- Closes one side of a window through which a lever passes. It keeps grinding dust out and lets surplus grease creep away. Two per product, 300 a year.
- Datum: the lever's pivot. It is at the middle of the window's length and height, 20 mm from the wall's front face and 10 mm from its rear face.
- Window: 42 mm long, 15.2 mm high, with fully rounded ends, in a cast iron wall 30 mm thick.
- Lever: 18 mm wide and 15 mm thick at the pivot. It swings in the window's long direction, 14° one way and 7.4° the other, and must not be noticeably braked.
- The seal has to follow the lever's side over the whole swing.

The lever's side moves, but very little close to the pivot, so a soft pad centred there can follow it. Wool felt does this, holds oil and stops grit. Laser cutting suits the small flat outline.

The pad is 6 mm thick, 3 mm to each side of the pivot. Over that depth, at 14°, the lever's side lies between 8.5 and 10 mm from the centre. I start the felt at 8 mm, so it is pressed by at least 0.5 mm at every angle and by 2 mm at most, out of a length of 13.5 mm. That keeps the drag low.

The outer end follows the window's rounding. It is cut 0.5 mm over size there, and the height is 16 mm for a 15.2 mm window, so the felt fills its seat under slight pressure while the glue sets.

The model, in OpenSCAD:

```openscad
// Window felt. As cut, before it is squeezed.
// Drawn lying flat: x along the window, y up, z through the wall. The datum is at (0, 0, 3).

$fn = 96;

WINDOW_L = 42;
// oiled felts shut the window on both sides of the rocker
FELT_T = 6;
FELT_SQUEEZE = 0.5;
FELT_BITE = 1;
STEM_W = 18;
ROCKER_T = 15;

// A rectangle from corner to corner.
module span(u0, v0, u1, v1) {
    translate([min(u0, u1), min(v0, v1)])
        square([abs(u1 - u0), abs(v1 - v0)]);
}

// A slot with round ends, by its overall length and width.
module slot(length, width) {
    hull()
        for (side = [-1, 1])
            translate([side * (length - width) / 2, 0])
                circle(d = width);
}

module felt() {
    linear_extrude(height = FELT_T)
        intersection() {
            slot(WINDOW_L + 2 * FELT_SQUEEZE, ROCKER_T + 2 * FELT_SQUEEZE);
            span(STEM_W / 2 - FELT_BITE, -ROCKER_T, WINDOW_L, ROCKER_T);
        }
}

felt();
```
